In a robot wrist a mitre gear turns a 10 mm shaft that drives the last reducer, at up to 4,000 rpm with about 50 N on the teeth; this part carries that shaft and keeps the gears' grease out of the reducer. Along the shaft from the gears' common apex, the aluminium wrist has a 30 mm bore up to 46 mm, then a 48 mm recess with four M3 threads on a 38 mm circle in its floor; the gear's shim ends at 24 mm and must bear on the nearer bearing, and the reducer begins at 54 mm. The bearings are two of 10 × 22 × 6 mm and the seal is 10 × 19 × 7 mm. It must come out forward for setting the gears, and 400 are needed yearly.

Both bearings and the seal belong in one piece, so that they share an axis and the shaft can be built up on the bench. The sleeve is turned from C45, which expands as the bearing rings do, so their light sliding fit stays the same when the wrist warms up.

It runs from 24 to 53 mm, 1 mm short of the reducer. A bearing sits at each end in a 22 mm bore, their middles 23 mm apart, as far as the length allows, because the gear overhangs. Between them the bore is 19 mm: it takes the seal, and its two ends are the shoulders for the bearings.

Outside, 30 mm fits the wrist's bore and leaves a 4 mm wall round the bearing. A 47 mm flange, 7 mm thick, lies in the recess under four M3 screws, whose heads are sunk 3.3 mm so that they stay clear of the reducer.

The model, in FreeCAD:

```python
"""Gear sleeve."""

import math
import FreeCAD as App
import Part
from FreeCAD import Vector

FIT = 0.04  # play of a pilot in its H7 seat, taken off the pilot
LEAD = 0.5  # lead-in chamfer
BORE_PLAY = 0.01
CLEARANCE = {2: 2.4, 3: 3.4, 4: 4.5, 5: 5.5, 6: 6.6, 8: 9, 10: 11, 16: 18}
COUNTERBORE = {2: 4.4, 3: 6.5, 4: 8, 5: 10, 6: 11, 8: 15, 10: 20, 16: 34}


def polar(r, a):
    return r * math.cos(math.radians(a)), r * math.sin(math.radians(a))


def ring(circle, count, first=0):
    return [polar(circle / 2, first + 360 * k / count) for k in range(count)]


WAVE_6_BODY_D = 48  # size 17, flat
SHAFT_BEARING, SHAFT_BEARINGS_Z = (10, 22, 6), (24, 47)
SHAFT_END = SHAFT_BEARINGS_Z[1] + SHAFT_BEARING[2]
SHAFT_SEAL = (10, 19, 7)
SLEEVE_BORE = SHAFT_BEARING[1] + BORE_PLAY
SLEEVE_INSIDE = [SHAFT_BEARINGS_Z[0], (SLEEVE_BORE, SHAFT_BEARINGS_Z[0] + SHAFT_BEARING[2]), (SHAFT_SEAL[1], SHAFT_BEARINGS_Z[1]), (SLEEVE_BORE, SHAFT_END)]
SLEEVE_D, SLEEVE_FLANGE_Z, SLEEVE_POINTS = 30, 46, ring(38, 4, 45)
SLEEVE_OUTSIDE = [SHAFT_BEARINGS_Z[0], (SLEEVE_D - FIT, SLEEVE_FLANGE_Z), (WAVE_6_BODY_D - 1, SHAFT_END)]
SLEEVE_SCREW = 3
SLEEVE_SUNK = 3.3  # depth of the counterbore


def stepped(steps, inside=False, lead=LEAD):
    """Radius and z along a turned face, given as [z, (diameter, to z), ...], with a chamfer on each edge that stands out."""
    points, z, way = [], steps[0], -1 if inside else 1
    for k, (d, to) in enumerate(steps[1:], 1):
        before, after = (way * (d - steps[i][0]) / 2 if 0 < i < len(steps) else math.inf for i in (k - 1, k + 1))
        a, b = (min(lead, rise / 2, (to - z) / 4) if rise > 0 else 0 for rise in (before, after))
        points += [(d / 2 - way * a, z), (d / 2, z + a)] if a else [(d / 2, z)]
        points += [(d / 2, to - b), (d / 2 - way * b, to)] if b else [(d / 2, to)]
        z = to
    return points


def turn(profile):
    """Revolves a closed profile of (radius, z) about the z axis."""
    points = [Vector(r, 0, z) for r, z in profile]
    face = Part.Face(Part.makePolygon(points + points[:1]))
    return face.revolve(Vector(0, 0, 0), Vector(0, 0, 1), 360)


def drill(body, points, top, steps):
    holes = [
        Part.makeCylinder(d / 2, depth, Vector(x, y, top - depth))
        for d, depth in steps
        for x, y in points
    ]
    return body.cut(holes[0].multiFuse(holes[1:]))


sleeve = turn(stepped(SLEEVE_OUTSIDE) + stepped(SLEEVE_INSIDE, True)[::-1])
sleeve = drill(sleeve, SLEEVE_POINTS, SHAFT_END, [
    (COUNTERBORE[SLEEVE_SCREW], SLEEVE_SUNK),
    (CLEARANCE[SLEEVE_SCREW], SHAFT_END - SLEEVE_FLANGE_Z),
])

result = sleeve.removeSplitter()
Part.show(result)
```
